A short shaft in a robot's wrist takes the drive from a mitre gear at one end to a spur gear at the other. Measured along it from the mitre pair's apex, the mitre gear (bore 12 H6, hub 22 across) fills 15 to 29 mm and is set by a 0.5 mm shim behind it. Two 6002 ball bearings and their spacer fill 42 to 87 mm, and the 16 mm wide spur gear (bore 12) begins at 98 mm. The shaft turns at up to 4,420 rpm in oil and passes 19.5 Nm at peak, in both directions. 200 are needed a year.

Gears and bearings need different diameters, and each needs a stop, so this is a stepped shaft. It is turned from C45 from both ends, and its seats are ground.

A 19 mm collar between 29.5 and 42 mm does two jobs. The mitre gear's shim rests on one side, the first bearing's inner ring on the other. The 15 mm bearing seat runs on to 98 mm, where its end stops the spur gear. The shaft is 99 mm long in all.

A grinding wheel leaves a rounding in a plain inner corner, which would keep the shim off the collar. So at 29.5, 42 and 98 mm each seat has a relief groove beside its shoulder, 1 mm wide and 0.3 mm deep, with a corner radius of 0.2 mm. The first groove stays 0.5 mm clear of the mitre gear's keyseat, which one of 1.5 mm would touch.

Both gears sit on 12 mm ends, drawn 0.025 mm oversize. The mitre gear's H6 bore may be up to 0.011 mm over 12, which leaves 0.014 mm of grip. The grinding tolerance and the roughness that is flattened in pressing can take another 0.005 mm. At a friction of 0.12 the last 0.009 mm holds only about 17 Nm, less than the 19.5 Nm peak. So each mitre gear's bore must be measured first, and its end of the shaft ground 0.025 mm over that size. Then at least 0.020 mm is left, which alone holds about 39 Nm, twice the peak, so reversals don't hammer the 4 mm keys. The model still has the mitre gear's end at a fixed 0.025 mm over 12 mm, whatever the bore measures. Even if only the 9.5 mm of metal under the keyseat is counted, the peak gives about 116 MPa of shear, which C45 bears without hardening.

The model, in build123d:

```python
"""Cross shaft."""

from collections import namedtuple
from build123d import *

LEAD_IN = 0.8
PRESS = 0.025  # on the diameter of a ground shaft in a ground or reamed bore
BEARING_FIT = 0.01  # k5 on a shaft, N7 in a housing
SHIM = 0.5  # DIN 988 rings, picked in steps of 0.05 at assembly, set each mitre gear on its apex
PITCH = {3: 0.5, 4: 0.7, 5: 0.8, 6: 1, 8: 1.25, 10: 1.5, 12: 1.75, 16: 2, 18: 1.5, 20: 2.5, 24: 3}
DRILL_POINTS = {"drill": 0.36, "drill-ream": 0.6}  # height over radius
KEYS = {12: (4, 4, 2.5), 19: (6, 6, 3.5), 25: (8, 5, 3), 35: (10, 8, 5), 40: (8, 5, 3)}  # DIN 6885 by shaft: width, height, depth in the shaft
TRANSFER_WIDTH = 16
CASE_FLOOR = -96
Bevel = namedtuple("Bevel", "module teeth face bore front back hub hub_d")  # distances from the apex
SMALL_BEVEL = Bevel(2, 20, 9, 12, 15, 23, 29, 22)
CROSS_BEARING_Y = -42
CUT = Mode.SUBTRACT
CENTRE = ((0, 0),)
Seat = namedtuple("Seat", "name at d depth over cored keep fit spots", defaults=(0, 0, 0, 0, False, CENTRE))
Flat = namedtuple("Flat", "name at length width radius depth over", defaults=(0, 0))


def outline(points):
    """A face through corners (u, v) or (u, v, radius); a list among them is a smooth curve."""
    runs = [p if isinstance(p, list) else [p[:2]] for p in points]
    edges = [Edge.make_spline([Vector(p) for p in run]) for run in runs if len(run) > 1]
    edges += [Edge.make_line(a[-1], b[0]) for a, b in zip(runs, runs[1:] + runs[:1])]
    face = Face(Wire.combine(edges)[0])
    for u, v, radius in (p for p in points if isinstance(p, tuple) and len(p) == 3):
        face = face.fillet_2d(radius, [face.vertices().sort_by_distance((u, v, 0))[0]])
    return face


def turned(points, at=Plane.XY, mode=Mode.ADD):
    """Revolves a half section (r, z) about the plane's normal."""
    side = Plane(at.origin, x_dir=at.x_dir, z_dir=-at.y_dir)
    return revolve(side * outline(points), Axis(at.origin, at.z_dir), mode=mode)


def prism(face, z0, z1, at=Plane.XY, mode=Mode.ADD):
    return extrude(at.offset(z0) * face, z1 - z0, dir=at.z_dir, mode=mode)


def oblong(length, width, radius=0, u=0, v=0):
    with BuildSketch() as sketch:
        with Locations((u, v)):
            if 2 * radius == width:
                SlotOverall(length, width)
            elif radius:
                RectangleRounded(length, width, radius)
            else:
                Rectangle(length, width)
    return sketch.face()


def cutter(feature):
    """The half section of a round feature."""
    r, depth = feature.d / 2, feature.depth
    if isinstance(feature, Seat):
        k, top = feature.keep / 2, feature.over
        wall = [(r, -LEAD_IN), (r + LEAD_IN, 0)] if feature.fit and not k else [(r, top)]
        spigot = [(k - LEAD_IN, 0), (k, -LEAD_IN)] if feature.fit and k else [(k, top)]
        return [(k, -depth), (r, -depth), *wall, *spigot]
    if feature.through or feature.kind == "spot":
        return [(0, 0), (0, -depth), (r, -depth), (r, 0)]
    if feature.kind in DRILL_POINTS:
        return [(0, 0), (0, -depth - DRILL_POINTS[feature.kind] * r), (r, -depth), (r, 0)]
    core, beyond = (r - PITCH[feature.d] / 2, 3 * PITCH[feature.d]) if feature.kind == "tap" else (r - 0.15, 2)
    return [(0, 0), (0, -depth - beyond - 0.36 * core), (core, -depth - beyond), (core, -depth), (r, -depth), (r, 0)]


def machine(features):
    """Cuts faces, seats and holes into the part that is being built."""
    for feature in features:
        if isinstance(feature, Flat):
            prism(oblong(feature.length, feature.width, feature.radius), -feature.depth, feature.over, feature.at, CUT)
        else:
            tool = Solid.revolve(Plane.XZ * outline(cutter(feature)), 360, Axis.Z)
            add([feature.at.location * Pos(u, v) * tool for u, v in feature.spots], mode=CUT, clean=False)


def keyseat(d, z, length):
    """The keyseat of a shaft along z, toward +x."""
    return Flat("keyseat", Plane((d / 2, 0, z), x_dir=(0, 0, 1), z_dir=(1, 0, 0)), length, KEYS[d][0], KEYS[d][0] / 2, KEYS[d][2], 0.5)


def stepped(steps, start=0, bore=(), edge=0.5):
    """The half section of a shaft or sleeve: steps and bore as (diameter, z at its end), with chamfers at the ends."""
    def side(runs, way):
        points, z = [], start
        for d, end in runs:
            points, z = points + [(d / 2, z), (d / 2, end)], end
        (r0, z0), (r1, z1) = points[0], points[-1]
        return [(r0 - way * edge, z0), (r0, z0 + edge), *points[1:-1], (r1, z1 - edge), (r1 - way * edge, z1)]
    return side(steps, 1) + (side(bore, -1)[::-1] if bore else [(0, steps[-1][1]), (0, start)])


KEY_LENGTH = {12: 12, 19: 22, 25: 16}
RELIEF_WIDTH, RELIEF_DEPTH, RELIEF_RADIUS = 1, 0.3, 0.2  # grooves beside the shoulders, in which the grinding wheel runs out
CROSS_STEPS = [  # every second step is a relief groove or its like: seat, groove, collar, groove, seat, groove, seat
    (12 + PRESS, SMALL_BEVEL.hub + SHIM - RELIEF_WIDTH),
    (12 + PRESS - 2 * RELIEF_DEPTH, SMALL_BEVEL.hub + SHIM),
    (19, -CROSS_BEARING_Y),
    (15 + BEARING_FIT - 2 * RELIEF_DEPTH, RELIEF_WIDTH - CROSS_BEARING_Y),
    (15 + BEARING_FIT, 2 - CASE_FLOOR),
    (12 + PRESS - 2 * RELIEF_DEPTH, 2 - CASE_FLOOR + RELIEF_WIDTH),
    (12 + PRESS, 2 - CASE_FLOOR + TRANSFER_WIDTH),
]
RELIEF_FLOORS = [d / 2 for d, _ in CROSS_STEPS[1::2]]
CROSS_CUTS = [keyseat(12, z, KEY_LENGTH[12]) for z in (SMALL_BEVEL.front + 7, CROSS_STEPS[-1][1] - 8)]
half_section = [(r, z, RELIEF_RADIUS) if r in RELIEF_FLOORS else (r, z) for r, z in stepped(CROSS_STEPS, SMALL_BEVEL.front)]
cuts = CROSS_CUTS

with BuildPart() as piece:
    turned(half_section)
    machine(cuts)

result = piece.part
```
